- Bonds a card's port housing electrically to the slot bracket, all round the ports, so that 6 Gb/s signals do not leak as radio noise.
- Datum: centre of the housing's nose, on the flange's front face.
- The nose is 38.8 x 7.85 and passes through the part. The flange behind it measures 41.8 x 10.85.
- The bracket's inner face lies 1.24 in front of the flange beside the card, with a window of 39.3 x 8.35 round the nose. The flange leans back by its casting draft of 1°, so the gap grows to 1.40 at the long side away from the card.
- Wanted: contact at least every 10 mm along the seam, with light pressure, since the bracket is slid on by hand.
- It is slipped over the nose first; the bracket then traps it.
- Server air, up to 55 °C, with no seal against dust or water.
- 100,000 needed each year.

The seam is a gap of 1.24 to 1.40 mm with only 1.5 mm of flange to stand on. A flat frame with spring fingers fits that, stamped from 0.15 mm stainless 301, which is springy and needs no plating.

The frame clears the nose by 0.05 mm a side. Sixteen fingers, 4.2 x 0.7 mm, run along it rather than across, because the border is too narrow for their length. Slits of 0.25 mm free them. As fitted they rise 15° to reach the bracket; the die must bend them 8° steeper, so that each tip is pushed back about 0.55 mm beside the card. On the long side away from it, where the fitted fingers stand at 17°, about 0.4 mm is left.

Seven fingers on each long side touch every 5.3 mm. Each short side has one, set 2 mm back from centre so that its tip touches near the middle of the side. The longest gaps are at the corners: 4.8 mm along the long side and 5.0 mm along the short one make 9.8 mm, just inside the 10 mm wanted. A pitch of 5.2 mm with the short-side fingers centred would leave about 12 mm at two corners. The model below shows all the fingers at their fitted angle, without the die's steeper bend.

A finger with a rigid root would press 0.85 N at about 1,350 MPa, well past the 965 MPa or so at which full-hard 301 yields, so some set is likely. The 0.5 mm webs of the frame yield elastically and reduce both; permanent set is to be tested.

The part in CadQuery (millimetres):

```python
"""Cage gasket."""

import math
import cadquery as cq

BRACKET_GAP = 1.04
NOSE_W = 38.8
NOSE_Z = 0.35
CAGE_H = 8.2
FLANGE_X = 0.2
FLANGE_OVER = 1.5
GASKET_T, GASKET_R, GASKET_PLAY = 0.15, 0.6, 0.05
FINGER_L, FINGER_W, FINGER_SLIT, FINGER_PITCH, FINGERS = 4.2, 0.7, 0.25, 5.3, 7
END_BACK = 2  # the short sides' fingers stand this far back from centre, so that their tips touch near the middle
FINGER_RISE = math.asin((BRACKET_GAP + FLANGE_X - GASKET_T) / FINGER_L)  # radians
GASKET = (NOSE_W + 2 * FLANGE_OVER, CAGE_H - NOSE_Z + 2 * FLANGE_OVER)
GASKET_HOLE = (NOSE_W + 2 * GASKET_PLAY, CAGE_H - NOSE_Z + 2 * GASKET_PLAY)
FINGER_ROOTS = [cq.Location((0, 0, 0), (0, 0, 1), turn) * root for turn in (0, 180) for root in (  # each finger points along its X, with the frame's edge at +Y
    *[cq.Location((FINGER_PITCH * (n - (FINGERS - 1) / 2) - FINGER_L, (GASKET[1] - FINGER_W) / 2, 0)) for n in range(FINGERS)],
    cq.Location(((GASKET[0] - FINGER_W) / 2, FINGER_L / 2 + END_BACK, 0), (0, 0, 1), -90))]

bend_x = -(GASKET_R + GASKET_T / 2) * math.tan(FINGER_RISE / 2)  # where the bend starts


def on_bend(r, angle):
    """The (x, z) on the bend at this radius, this far round from its start."""
    return (bend_x + r * math.sin(angle), GASKET_T + GASKET_R - r * math.cos(angle))


def at_tip(side):
    """The (x, z) of the finger's end, this far above its middle."""
    return (FINGER_L * math.cos(FINGER_RISE) - side * math.sin(FINGER_RISE),
            GASKET_T / 2 + FINGER_L * math.sin(FINGER_RISE) + side * math.cos(FINGER_RISE))


finger = (
    cq.Workplane("XZ")
    .moveTo(-FINGER_SLIT, 0)
    .lineTo(bend_x, 0)
    .threePointArc(on_bend(GASKET_R + GASKET_T, FINGER_RISE / 2), on_bend(GASKET_R + GASKET_T, FINGER_RISE))
    .lineTo(*at_tip(-GASKET_T / 2))
    .lineTo(*at_tip(GASKET_T / 2))
    .lineTo(*on_bend(GASKET_R, FINGER_RISE))
    .threePointArc(on_bend(GASKET_R, FINGER_RISE / 2), (bend_x, GASKET_T))
    .lineTo(-FINGER_SLIT, GASKET_T)
    .close()
    .extrude(FINGER_W / 2, both=True)
)
slot = (
    cq.Workplane("XY")
    .center(FINGER_L / 2, 0)
    .rect(FINGER_L + 2 * FINGER_SLIT, FINGER_W + 2 * FINGER_SLIT)
    .extrude(GASKET_T)
)

gasket = cq.Workplane("XY").rect(*GASKET).rect(*GASKET_HOLE).extrude(GASKET_T)
for root in FINGER_ROOTS:
    gasket = gasket.cut(slot.val().moved(root))
for root in FINGER_ROOTS:
    gasket = gasket.union(finger.val().moved(root))

result = gasket
```
